- This shaft is the pivot between a palletizing robot's upper arm and its wrist, which carries 200 kg.
- Datum: middle plane of the wrist; everything is symmetrical about it.
- Wrist hub: 50 mm bore, reaching 58 each side. The shaft turns with it.
- Collars of 50 mm bore fill 58 to 74. Taper roller pairs, 50 bore, sit from 74 to 120 in the arm's ears.
- An 8 mm thick washer closes each end and must squeeze washers, inner rings, collars and hub into one stack.
- Load: up to 6 kN across the shaft at each bearing's centre, 97 from the datum.
- It goes in from one side, through both ears, on a built robot.
- Greased and sealed. 200 a year.

Assembly from one side calls for a plain bar without shoulders. The clamped stack locates everything instead. I turn it from 42CrMo4 to 49.98, which slides through the 50 mm bores. The squeeze keeps the inner rings from creeping.

The worst bending is at the hub's face, 97 − 58 = 39 mm from the load: 6,000 × 39 / (π × 50³ / 32) = 19 MPa. The bearings set the diameter, not the strength.

The length is 239, so each end stops 0.5 inside the stack. If the shaft stood flush or proud, the washers would seat on it and leave the inner rings loose. Each end has an M12 thread 26 deep. An M12 × 30 screw through the 8 mm washer engages about 21 mm, nearly twice its diameter. Lead-in chamfers help the shaft into the hub and the bearings onto the shaft.

CAD program (CadQuery, mm):

```python
"""Wrist shaft."""

import math
import cadquery as cq

LEAD_IN = 0.8  # chamfer on seats, pilots and shaft ends
SLIP = 0.02
CLAMP_GAP = 0.5  # a shaft ends this far inside the stack that its end washer clamps
THREADS = {4: (0.7, 3.3), 6: (1, 5), 8: (1.25, 6.8), 10: (1.5, 8.5), 12: (1.75, 10.2), 16: (2, 14), 20: (2.5, 17.5), 24: (3, 21)}  # pitch, tap drill
DRILL_POINT = 140


def tapped(d, depth, z):
    """A tapped hole; depth is that of the thread, and the drill goes three pitches on."""
    pitch, drill = THREADS[d]
    drilled = depth + 3 * pitch
    return (
        cq.Workplane("XZ", origin=(0, 0, z))
        .polyline([
            (0, -drilled - point_of(drill)),
            (drill / 2, -drilled),
            (drill / 2, -depth),
            (d / 2, -depth),
            (d / 2, 0),
            (0, 0),
        ])
        .close()
        .revolve(360, (0, 0), (0, 1))
    )


def point_of(drill):
    return drill / 2 / math.tan(math.radians(DRILL_POINT / 2))


LINK_PAIR_BORE = 50
LINK_PAIR_WIDTH = 46  # over the cones
WRIST_SEAL_WIDTH = 10
NOSE_IN = 63

WRIST_STACK = NOSE_IN + WRIST_SEAL_WIDTH + 1 + LINK_PAIR_WIDTH
SHAFT_END = WRIST_STACK - CLAMP_GAP

end_thread = tapped(12, 26, SHAFT_END)

result = (
    cq.Workplane("XY")
    .cylinder(2 * SHAFT_END, (LINK_PAIR_BORE - SLIP) / 2)
    .edges("%CIRCLE")
    .chamfer(LEAD_IN)
    .cut(end_thread)
    .cut(end_thread.mirror("XY"))
)
```
